- Star wheel that kicks a rocking pallet to and fro, and so limits the pace of a walking toy.
- Datum: its own axis. The shaft has a knurled seat, 2.41 mm over the ridges and 1.6 mm long, that starts at a flat shoulder 5 mm across.
- The pallet's pivot is 7.0 mm away. Its two nibs have 0.25 mm tips, centred 4.75 mm from this axis at 45 degrees to either side of the line between the axes. It rocks up to 10 degrees each way and is 2 mm thick.
- At 8 turns a second the pallet should rock 80 times.
- Torque up to 2.5 N mm.
- The pallet's hub, 3.6 mm across, leaves a radius of 5.2 mm free.
- Oiled. One in each of 2,000 toys a year.

Eighty rocks at 8 turns a second means ten points. The nibs stand 90 degrees apart, or two and a half pitches of 36 degrees, so while one nib is pushed out by a point the other moves into a gap.

The points are drawn to 5.05 mm and rounded by 0.15 mm, which leaves a true radius of 4.86 mm. The nibs' tips come to 4.5 mm, so they overlap by about 0.36 mm in the middle position. The gaps between points go down to about 3.3 mm. Both flanks are alike.

The force at a tip is 2.5/4.86 = 0.5 N. Plain DC01, 1 mm thick, is enough, and it stays within the pallet's 2 mm when the shafts float. A laser cuts the star without a tool. The bore is cut undersize and reamed to 2.4 mm, since it has to grip the knurl when the wheel is pressed up to the shoulder. The ridges are only 0.01 mm larger across than the bore, and a drill can cut several hundredths too wide.

CAD program (CadQuery, mm):

```python
"""Escape wheel. Pressed up to the shaft's flat shoulder, which holds it square."""

from math import cos, radians, sin
import cadquery as cq

WHEEL_BORE = 2.4
STAR_POINTS, STAR_R, STAR_ROOT, STAR_TIP, STAR_T = 10, 5.05, 3.2, 0.15, 1


def polar(r, angle):
    return (r * cos(radians(angle)), r * sin(radians(angle)))


points = [polar(STAR_ROOT if k % 2 else STAR_R, 180 * k / STAR_POINTS) for k in range(2 * STAR_POINTS)]

result = (
    cq.Workplane("XY")
    .polyline(points)
    .close()
    .extrude(STAR_T)
    .edges("|Z")
    .fillet(STAR_TIP)
    .faces(">Z")
    .workplane(origin=(0, 0, STAR_T))
    .hole(WHEEL_BORE)
)
```
